Each telescopic lopper handle has a fixed inner member, on which the outer handle slides in an oval guide 26.3 × 18.3 mm inside, made of two half rounds 8 mm apart. From its front end, a steel tang 20 × 4.5 mm reaches in 85 mm with its width along the oval's long axis, 5 mm spring pins cross the flats at 19, 77 and 379 mm (the last holds a stop plug whose shoulder sits at 388 mm), and a 5 mm lock pin drops through one flat at 29.7 mm and at five more places 60 mm apart, the sliding stops lying 0.2 mm past the first and last. The hand puts 250 N along the oval's long axis at 609 mm, or 500 N lengthwise on the lock pin; mass counts, it gets wet and gritty, and 100,000 are needed a year.

Bending is worst where the tang ends: 250 × 524 = 131 N·m. I extrude 6061-T6 to 26 × 18 mm, which leaves 0.15 mm a side in the guide, and put the metal where it bends. The bore's flats are 4 mm long against 8 mm outside, so the wall grows from 2.5 mm on the flats to about 4.5 mm at the sides, apart from the grooves there. The section has about 990 mm³ and sees 132 MPa, half of yield.

Two grooves in the bore take the tang's edges, so the extrusion itself locates it. All holes lie on the flats, near the neutral axis. The lock holes go through one wall only; on 2.5 mm of wall the lock pin bears at less than 50 MPa. They are 5.6 mm, but 6 mm at both ends, so that the pin still drops in when the handle rests on a stop. Drawing after extrusion holds the size, and anodising guards the sliding face.

The model, in CadQuery:

```python
"""Inner tube."""

import cadquery as cq

PLATE = 4.5
TANG_W = 20
FLAT = 8
FIT = 0.1
INNER_R = 9
INNER_WALL = 2.5
BORE_FLAT = 4
INNER_BORE = INNER_R - INNER_WALL
FERRULE_L = 21
INNER_AT = 8
INNER_END = 396
STEP, STEPS = 60, 5  # pitch of the lock holes, and steps of length
OVERTRAVEL = 0.2  # past the first and last hole, well within the lock pin's play there
ROLL_D = 5
TANG_PINS, PLUG_PIN = (27, 85), 9  # from a datum INNER_AT ahead of the tube's front end; ahead of the plug's shoulder
COLLAR_AT = FERRULE_L + OVERTRAVEL
INNER_L = INNER_END - INNER_AT
PIN_X = 16.5
PIN_HOLE, END_HOLE = 5.6, 6  # in the inner tube; the end holes are wider, so that the pin drops home at either stop
LOCK_HOLES = [(COLLAR_AT + PIN_X + k * STEP - INNER_AT, PIN_HOLE if 0 < k < STEPS else END_HOLE) for k in range(STEPS + 1)]
ROLL_HOLES = [x - INNER_AT for x in (*TANG_PINS, INNER_END - PLUG_PIN)]


def inner_bore():
    """Two grooves in the bore take the tang's edges."""
    grooves = (
        cq.Workplane("YZ")
        .rect(TANG_W + 2 * FIT, PLATE + 2 * FIT)
        .extrude(INNER_L)
        .edges("|X")
        .fillet(0.3)
    )
    return (
        cq.Workplane("YZ")
        .slot2D(BORE_FLAT + 2 * INNER_BORE, 2 * INNER_BORE)
        .extrude(INNER_L)
        .union(grooves)
        .edges("|X")
        .filter(lambda e: BORE_FLAT < abs(e.Center().y) < TANG_W / 2 - 1)
        .fillet(1)
    )


tube = (
    cq.Workplane("YZ")
    .slot2D(FLAT + 2 * INNER_R, 2 * INNER_R)
    .extrude(INNER_L)
    .cut(inner_bore())
)
for x, d in LOCK_HOLES:
    tube = tube.cut(cq.Workplane("XY", origin=(x, 0, 0)).circle(d / 2).extrude(INNER_R))
tube = tube.cut(
    cq.Workplane("XY")
    .pushPoints([(x, 0) for x in ROLL_HOLES])
    .circle(ROLL_D / 2)
    .extrude(INNER_R, both=True)
)

result = tube
```
